A round mirror head hangs between the two ends of a tubular yoke and turns on a level axis. Design the fitting for a yoke end; it houses the pivot's bearing and electric contact.

Take the pivot axis as z, with z = 0 at the face toward the head.
- Yoke tube: 10 mm outside, 8.4 mm bore. Its axis crosses the pivot axis squarely at z = 15.5, and the tube ends 3 mm short of it. The joint is permanent.
- Bearing bush: 9.9 mm across, its rear end at z = 8.8. Behind it goes a washer 9 mm across and 0.8 mm thick.
- A contact's tail, 3.5 mm across, reaches z = 10.9. Its lead, 0.9 mm thick, turns from there into the tube.
- A plastic flange on the head, 13 mm across, rubs on the face.

The yoke presses the face against the flange with 44 N; to fit the head, a hand pulls this piece outward with up to 95 N. It is in full view, in damp air. 60,000 a year.

Two bores meet at right angles here, and a ball hides the corner. It is 16 mm across, centred where the axes cross, and leaves 2.4 mm of wall at the sides of the 10.1 mm tube socket, at its inner end. A neck 14 mm across runs from it to the head, wide enough to reach past the edge of the 13 mm flange.

The front bore is 10 mm across and 9.6 mm deep, which takes the bush and the washer. It stops 0.85 mm short of the tube's socket. Behind it a 6.5 mm hole goes on to 16 mm, past the tube's axis, so the lead has room to turn. An 8 mm hole joins it to the tube and leaves a shoulder on which the tube's end seats.

The yoke's force acts along the pivot axis, only 3 to 7 mm from the brazed joint, so bending there is small.

Brass turns and cross-mills quickly and takes silver brazing. Polishing and nickel plating follow the brazing, and the plastic bush goes in last.

The part in OpenSCAD (millimetres):

```openscad
// Pivot boss.

$fn = 96;

EDGE = 0.2;
BRAZE_GAP = 0.1;
YOKE_R = 131;
YOKE_D = 10;
YOKE_SEAT = 3;
BALL_D = 16;
NECK_D = 14;
BOSS_FACE = 115.5;
CUP_BUSH_D = 10;
CUP_BUSH_L = 8.8;
SPRING_SEAT_T = 0.8;
LEAD_ROOM_D = 6.5;
LEAD_ROOM_L = 16;
BALL_HOLE = 8;

centre = YOKE_R - BOSS_FACE;
eps = 0.01;

// A blind hole up from z = 0, with the drill's point.
module drilled(d, depth) {
    rotate_extrude()
        polygon([[0, 0], [d / 2, 0], [d / 2, depth], [0, depth + d / 2 / tan(59)]]);
}

module neck() {
    rotate_extrude()
        polygon([
            [0, 0],
            [NECK_D / 2 - EDGE, 0],
            [NECK_D / 2, EDGE],
            [NECK_D / 2, centre],
            [0, centre]
        ]);
}

module ball() {
    translate([0, 0, centre])
        sphere(d = BALL_D);
}

module cup() {
    translate([0, 0, -eps])
        cylinder(d = CUP_BUSH_D, h = CUP_BUSH_L + SPRING_SEAT_T + eps);
}

// socket for the yoke, toward +x
module socket() {
    translate([YOKE_SEAT, 0, centre])
        rotate([0, 90, 0])
            cylinder(d = YOKE_D + BRAZE_GAP, h = BALL_D);
}

module ball_hole() {
    translate([0, 0, centre])
        rotate([0, 90, 0])
            cylinder(d = BALL_HOLE, h = YOKE_SEAT + eps);
}

difference() {
    union() {
        neck();
        ball();
    }
    cup();
    drilled(LEAD_ROOM_D, LEAD_ROOM_L);
    socket();
    ball_hole();
}
```
